- Horizontal plate on top of each front arm of a vehicle; it holds the caster's bearing socket. Datum: the swivel axis.
- Socket: a 50 mm round steel barrel that passes through the plate.
- Arm: a 30 mm square tube that rises outward at 55° from below, cut level (37 mm across the vehicle, 30 mm along it), centred 64 mm inboard and 95 mm behind.
- On the right side only, a 48.3 mm screen post stands on top, 53 mm inboard and 92 mm behind. Cables pass from arm to post.
- A camera holder hangs below on two M3 screws, 14 mm apart, centred 27 mm inboard and 25 mm ahead.
- The plate fits in a flat oval housing, 127 × 37 mm inside, centred 27 mm inboard. The plate's underside is 6 mm above the housing's centre; free length runs from 30 mm ahead to 125 mm behind.
- Loads: 720 N fore and aft at the wheel axle, 179 mm below, together with about 450 N upward from the wheel, up to 42 mm off the swivel axis; about 850 N upward there as the rider steps in; on the right also 400 N, 0.86 m above.
- 120 a year.

Everything here meets in one plane, so a flat laser-cut plate does it, in S355 because it is welded and highly loaded.

It is 112 × 153 mm. At its height the oval housing narrows to about 114 mm, which leaves 1 mm on each side. That also leaves only 4 mm of plate outside the 50.2 mm socket hole, a tight spot that the welded barrel backs up.

Thickness is 8 mm. A blocked caster gives 720 N × 179 mm = 129 N·m. In reverse the wheel stands up to 122 mm ahead of the arm's front wall, so its 450 N add 55 N·m; stepping in gives less, 850 N × 122 mm = 104 N·m. Over the full width behind the socket, 184 N·m are about 150 MPa. At the arm they gather into a tube 37 mm wide; counting 30 mm of plate beside it, which the tube's side wall holds, that is about 260 MPa, against a yield of 355.

The screen post stands almost over the arm, but its round wall reaches up to 17 mm past the arm's. Its 400 N × 0.86 m = 344 N·m pull on one half of that wall with about 10 kN, some 10 mm outside the arm. That is 100 N·m, or about 190 MPa over the post's 48 mm: the plate bends there too, but holds.

A 25 mm hole opens the arm into the post. The two M3 threads are tapped after welding. The blank has no top or bottom, so the same piece, turned over, serves the other side.

CAD program (build123d, mm):

```python
"""Caster plate. Carries the caster socket, the pod (the oval housing with its camera) and, on the right, the screen post.

Origin: middle of the thickness, 27 inboard of the swivel axis and 63 ahead of it. Drawn for the left side: x points outboard, y to the rear.
"""

import math
from build123d import *

def sin(degrees):
    return math.sin(math.radians(degrees))


def cos(degrees):
    return math.cos(math.radians(degrees))


SIDES = (1, -1)  # left, right
SWIVEL_X = 319
SWIVEL_Y = -499
BAR_Y, BAR_Z, BAR_HALF, ARM_RISE = -404, 113, 145, 55
POD_X = 292
POD_Y = -562
NOSE_SCREW_X = 7
NOSE_SCREW_Y = 38
ARM_TOP, ARM_PLATE_T, ARM_PLATE_HALF, ARM_PLATE_Y = 270, 8, 56, (34, 187)
ARM_L = (ARM_TOP - BAR_Z) / sin(ARM_RISE)
SOCKET_D = 50


def grid(dx, dy, centre=(0, 0)):
    """The corners of a screw pattern; two places if one pitch is 0."""
    return sorted({(centre[0] + i * dx / 2, centre[1] + j * dy / 2) for i in SIDES for j in SIDES})


with BuildPart() as plate:
    with BuildSketch():
        with Locations((0, sum(ARM_PLATE_Y) / 2)):
            RectangleRounded(2 * ARM_PLATE_HALF, ARM_PLATE_Y[1] - ARM_PLATE_Y[0], 2)
        with Locations((SWIVEL_X - POD_X, SWIVEL_Y - POD_Y)):
            Circle(SOCKET_D / 2 + 0.1, mode=Mode.SUBTRACT)
        with Locations((BAR_HALF + ARM_L * cos(ARM_RISE) + 3 - POD_X, BAR_Y - POD_Y)):
            Circle(12.5, mode=Mode.SUBTRACT)  # cable way from the arm to the post
    extrude(amount=ARM_PLATE_T / 2, both=True)
    with Locations(*grid(2 * NOSE_SCREW_X, 0, (0, NOSE_SCREW_Y))):
        Hole(1.5)  # M3

result = plate.part
```
